We need the housing that leads air and an ash tray through a stove's base and carries the fire chamber.

Heights count from the stove's bottom plate, lengths from its vertical axis. The shell's bore is 241 mm, with a window 101 mm wide from 29.5 to 70.5 mm. Beside it are holes for 4 mm fasteners at ±33° from the front, 24.5 mm up.

The tray, 98 mm wide and 39 mm high, slides on a separate floor at 30 mm and ends 85 mm behind the axis. That floor piece is 99.6 mm wide, has side lips reaching down to 16 mm and a back wall rising to 69.8 mm, which closes the housing behind the tray, and ends 88.8 mm behind the axis. It is fixed between the housing's sides.

An ash funnel with a 90 mm outlet on the axis stands on the housing at 70.8 mm and loads it with 45 N, poker included. Soft fibre 25 mm thick covers the bottom plate. Hot embers fall through. 50,000 a year.

The tray needs guiding on three sides, and the funnel needs a level base. One folded blank of 0.8 mm 430 stainless gives both: a roof, two walls, two wings and two legs.

The walls stand 100 mm apart inside, 1 mm clear of the tray on each side. The roof's underside is at 70 mm, 1 mm above the tray, so it holds the tray's back down when the drawer is pulled out. The 90 mm hole in the roof matches the funnel's outlet, and the two flush rims can be welded together.

The walls end at 16 mm, level with the floor's lips, so both can be set on one flat block for welding, with the legs past its end, and the floor comes out at the right height.

At the front, flat wings 22 mm long lie behind the shell and are riveted through it, which lines the tunnel up with the window. At the back, two legs 20 mm wide go down through the fibre to the bottom plate.

The part in OpenSCAD (millimetres):

```openscad
// Tunnel.

$fn = 96;

EPS = 0.01;
THIN = 0.5;
RIVET_HOLE = 4.1;  // for ISO 15983 blind rivets of 4 mm, in the sheet on which the tail is upset
SHELL_R = 121;
BORE_R = SHELL_R - THIN;
SILL = 30;
TUNNEL_RIVETS = [for (side = [-1, 1]) [side * 33, -5.5]];  // in the shell's holes beside the window: degrees from the front, height from the sill
MOUTH_W = 100;
TRAY_H = 39;
TRAY_BACK = 85;
TUNNEL_T = 0.8;
TUNNEL_R = BORE_R - 0.2;
TRAY_PLAY = 1;
BACK_PLAY = 3;
DROP_R = 45;  // the ash hole in roof and cone, narrower than the tray
TUNNEL_X = MOUTH_W / 2 + TUNNEL_T;
TUNNEL_H = SILL + TRAY_H + TRAY_PLAY + TUNNEL_T;
TUNNEL_BACK = TRAY_BACK + BACK_PLAY + 3;
TUNNEL_FRONT = -sqrt(pow(BORE_R - 2 * TUNNEL_T, 2) - pow(TUNNEL_X + TUNNEL_T, 2));
TUNNEL_Y = (TUNNEL_BACK + TUNNEL_FRONT) / 2;
TUNNEL_L = TUNNEL_BACK - TUNNEL_FRONT;
ROOF_X = TUNNEL_X - 2 * TUNNEL_T;
WALL_Z = 16;  // walls and floor lips end flush, which sets the floor's height; two legs stand on the bottom
LEG_W = 20;
WING_L = 22;  // two flat wings behind the shell, which the rivets draw onto its curve
WING_TURN = 121;
WING_TOP = TUNNEL_H - 3 * TUNNEL_T;
BEND_STEPS = 32;


// A place on a drum of radius r, so many degrees from the front, with its z axis pointing outward.
module on_drum(angle, z, r) {
    translate([r * sin(angle), -r * cos(angle), z])
        rotate([90, 0, angle])
            children();
}

// A point on the wing's bend at radius r after so many degrees, or so far straight on from there.
function on_wing(r, turn, run = 0) = [
    MOUTH_W / 2 + 2 * TUNNEL_T - r * cos(turn) + run * sin(turn),
    TUNNEL_FRONT - r * sin(turn) - run * cos(turn)
];

// A point on the bend between roof and wall at radius r, so many degrees down from the roof.
function on_fold(r, turn) = [
    ROOF_X + r * sin(turn),
    TUNNEL_H - 2 * TUNNEL_T + r * cos(turn)
];

// a wall folded down from the roof at an inside radius of one thickness
module wall() {
    translate([0, TUNNEL_Y, 0])
        rotate([90, 0, 0])
            linear_extrude(TUNNEL_L, center = true)
                polygon([
                    [ROOF_X - TUNNEL_T, TUNNEL_H],
                    for (i = [0 : BEND_STEPS]) on_fold(2 * TUNNEL_T, 90 * i / BEND_STEPS),
                    [TUNNEL_X, WALL_Z],
                    [TUNNEL_X - TUNNEL_T, WALL_Z],
                    for (i = [BEND_STEPS : -1 : 0]) on_fold(TUNNEL_T, 90 * i / BEND_STEPS),
                    [ROOF_X - TUNNEL_T, TUNNEL_H - TUNNEL_T]
                ]);
}

module leg() {
    translate([TUNNEL_X - TUNNEL_T, TUNNEL_BACK - LEG_W, 0])
        cube([TUNNEL_T, LEG_W, WALL_Z + EPS]);
}

module wing() {
    translate([0, 0, WALL_Z])
        linear_extrude(WING_TOP - WALL_Z)
            polygon([
                on_wing(2 * TUNNEL_T, 0, -EPS),
                for (i = [0 : BEND_STEPS]) on_wing(2 * TUNNEL_T, WING_TURN * i / BEND_STEPS),
                on_wing(2 * TUNNEL_T, WING_TURN, WING_L),
                on_wing(TUNNEL_T, WING_TURN, WING_L),
                for (i = [BEND_STEPS : -1 : 0]) on_wing(TUNNEL_T, WING_TURN * i / BEND_STEPS),
                on_wing(TUNNEL_T, 0, -EPS)
            ]);
}

module roof() {
    translate([0, 0, TUNNEL_H - TUNNEL_T])
        linear_extrude(TUNNEL_T)
            difference() {
                intersection() {
                    circle(TUNNEL_R, $fn = 360);
                    translate([-ROOF_X, TUNNEL_BACK - 2 * TUNNEL_R])
                        square([2 * ROOF_X, 2 * TUNNEL_R]);
                }
                circle(DROP_R, $fn = 360);
            }
}

module side() {
    wall();
    leg();
    wing();
}

module tunnel() {
    difference() {
        union() {
            roof();
            side();
            mirror([1, 0, 0]) side();
        }
        for (rivet = TUNNEL_RIVETS)
            on_drum(rivet[0], SILL + rivet[1], BORE_R)
                translate([0, 0, -3])
                    cylinder(h = 3, d = RIVET_HOLE);
    }
}

tunnel();
```
